At the operating end of an air valve, this cover houses the crank. From the centre of its joint face, on a 37.5 mm square body end, the crank's upright axis is 15 mm out and 8.8 mm to one side. Its drum, 25.3 mm in diameter, stands from 10.5 mm below the centre to 18.75 mm above; the lever sweeps past at 22 mm. An 11 mm ball-ended plunger nose reaches 26 mm in, behind a shoulder of up to 18.8 mm that reaches 1.7 mm. Four No. 10-32 screws, 15.9 or 41.3 mm long, sit on a 29 mm square, and one at 14.5 mm height must pass through the drum's gap to retain it. A 6 mm stop pin, 8 mm from the crank's axis on the joint's side, takes 1,620 N. The cover also needs a tie point for a tag. Yearly: 5,000.

Bearing, end cover and lever stop come together here, so I make one solid brass forging and bore the rooms out of it. It parts at mid-height, with 2 degrees of draft both ways.

The 25.4 mm journal is bored from the top, down to a floor 8.25 mm thick. The stop pin is pressed into that floor; 1,620 N over 6 × 8.25 mm is 33 MPa on average, but the pin is loaded above the floor, so the hole's edge sees several times that and is to be tested. The housing's 17.5 mm radius leaves 4.8 mm of wall on the journal's outer side, but only 1.8 mm outside the end of the nose's pocket, and 1.45 mm between the journal and the tag's hole; towards the joint 2.3 mm is left, except where the plunger's opening breaks through.

From the joint face, a 20 mm mouth, 3 mm deep, clears the plunger's shoulder. A 12 mm round-ended pocket, 26.5 mm deep, clears its nose. On the crank's side the screws run through a boss 32.5 mm long, so one of the long ones can cross the drum's gap and keep the crank in. On the other side an 8 mm flange takes the short ones. Spot faces give the heads flat seats on the drafted forging. A lug with a 5.3 mm hole takes the tag.

The model, in build123d:

```python
"""Lever cap."""

from math import radians, tan
from build123d import *

BODY_L = 101.6
SQUARE = 37.5
SCREW_PITCH = 29
END = BODY_L / 2
CORNER_R = (SQUARE - SCREW_PITCH) / 2
CAP_DRAFT = 2
STOCK = 1
BLEND = 2
SPOT_D = 9
CLEAR_D = 5.3
SHAFT_AT, HOUSING_R, FLANGE_T = (15, 8.8), 17.5, 8
FAR_SEAT = SHAFT_AT[0] + HOUSING_R
LUG_AT, LUG_R, LUG_SLOPE = (SHAFT_AT[0], 25.6), 4.8, 50
JOURNAL_D, FLOOR_Z = 25.4, -10.5
MOUTH_D, MOUTH_DEPTH, NOSE_HOLE = 20, 3, 12  # room for the plunger
PRESS = 0.02
STOP_D = 6
STOP_R = 8
STOP_ANGLE = 190
STOP_AT = Vector(SHAFT_AT) + Vector(STOP_R, 0).rotate(Axis.Z, STOP_ANGLE)
NOSE_X = 71.3
NOSE_DEPTH = NOSE_X + NOSE_HOLE / 2 - END
LOW, HIGH = [(Align.CENTER, Align.CENTER, z) for z in (Align.MIN, Align.MAX)]
SCREWS = [(a * SCREW_PITCH / 2, b * SCREW_PITCH / 2) for a in (-1, 1) for b in (-1, 1)]


def corners(x0, y0, x1, y1):
    return [(x0, y0), (x1, y0), (x1, y1), (x0, y1)]


def near(sketch, x, y):
    return sketch.vertices().sort_by_distance((x, y, 0))[0]


def square_section():
    """The section of the body's ends, drafted both ways from the parting."""
    top, lean = SQUARE / 2, tan(radians(CAP_DRAFT))
    side, ridge = top - CORNER_R * lean, top + SCREW_PITCH / 2 * lean
    with BuildSketch() as section:
        Polygon((ridge, 0), (side, top), (-side, top), (-ridge, 0), (-side, -top), (side, -top), align=None)
        fillet(section.vertices().filter_by(lambda v: abs(v.Y) > 1), CORNER_R)
    return section.sketch


def drafted(plan, height, angle, edge=1.4):
    """The plan at z = height, with a rounded edge, widening by the draft angle toward the parting at z = 0."""
    level = Plane.XY.offset(height)
    with BuildPart() as part:
        with BuildSketch(level):
            add(plan)
        extrude(amount=-height)
        draft(part.faces().filter_by(Axis.Z, reverse=True), level, angle if height > 0 else -angle)
        fillet(part.faces().sort_by(Axis.Z)[-1 if height > 0 else 0].edges(), edge)
    return part.part


def lever_cap_forging():
    """Parted at z = 0, with stock on the joint face (x = 0); the screw seats are spot-faced out of the draft."""
    top, near_wall = SQUARE / 2, SHAFT_AT[1] - HOUSING_R
    with BuildSketch() as housing:
        with Locations(SHAFT_AT):
            Circle(HOUSING_R)
        with Locations(LUG_AT):
            Circle(LUG_R)
            Rectangle(SQUARE, 2 * LUG_R, rotation=LUG_SLOPE, align=(Align.MAX, Align.CENTER))
        Polygon(*corners(0, near_wall, *SHAFT_AT), align=None)
        split(bisect_by=Plane.YZ)
        fillet(near(housing, LUG_AT[0] + LUG_R, LUG_AT[1]), 1)
    with BuildSketch() as seats:  # flange for the near screws, long boss for the far ones
        Polygon(*corners(-STOCK, -SQUARE, FLANGE_T, SQUARE), align=None)
        Polygon(*corners(0, SHAFT_AT[1], FAR_SEAT, SQUARE), align=None)
        Polygon(*corners(0, near_wall + 0.2, *SHAFT_AT), align=None)
        fillet(near(seats, FLANGE_T, near_wall), BLEND + STOCK)
    with BuildPart() as forging:
        add(drafted(seats.sketch, top, CAP_DRAFT, 1.1))
        with BuildSketch(Plane.YZ):
            add(square_section())
        extrude(amount=SQUARE, both=True, mode=Mode.INTERSECT)
        add(drafted(housing.sketch, top, CAP_DRAFT, 1.2))
        mirror(about=Plane.XY)
    return forging.part


with BuildPart() as cap:
    add(lever_cap_forging())
    split(bisect_by=Plane.YZ)
    with Locations((*SHAFT_AT, FLOOR_Z)):
        Cylinder(JOURNAL_D / 2, SQUARE, align=LOW, mode=Mode.SUBTRACT)
    with Locations(LUG_AT):
        Hole(CLEAR_D / 2)
    with Locations(STOP_AT):
        Hole((STOP_D - PRESS) / 2)
    with Locations(Plane.YZ):
        Cylinder(MOUTH_D / 2, MOUTH_DEPTH, align=LOW, mode=Mode.SUBTRACT)
        Cylinder(NOSE_HOLE / 2, NOSE_DEPTH - NOSE_HOLE / 2, align=LOW, mode=Mode.SUBTRACT)
        with Locations((0, 0, NOSE_DEPTH - NOSE_HOLE / 2)):
            Sphere(NOSE_HOLE / 2, mode=Mode.SUBTRACT)
        with Locations(*SCREWS):
            Hole(CLEAR_D / 2)
        with Locations(*[(y, z, FAR_SEAT if y > 0 else FLANGE_T) for y, z in SCREWS]):
            Cylinder(SPOT_D / 2, SQUARE, align=LOW, mode=Mode.SUBTRACT)

result = cap.part
```
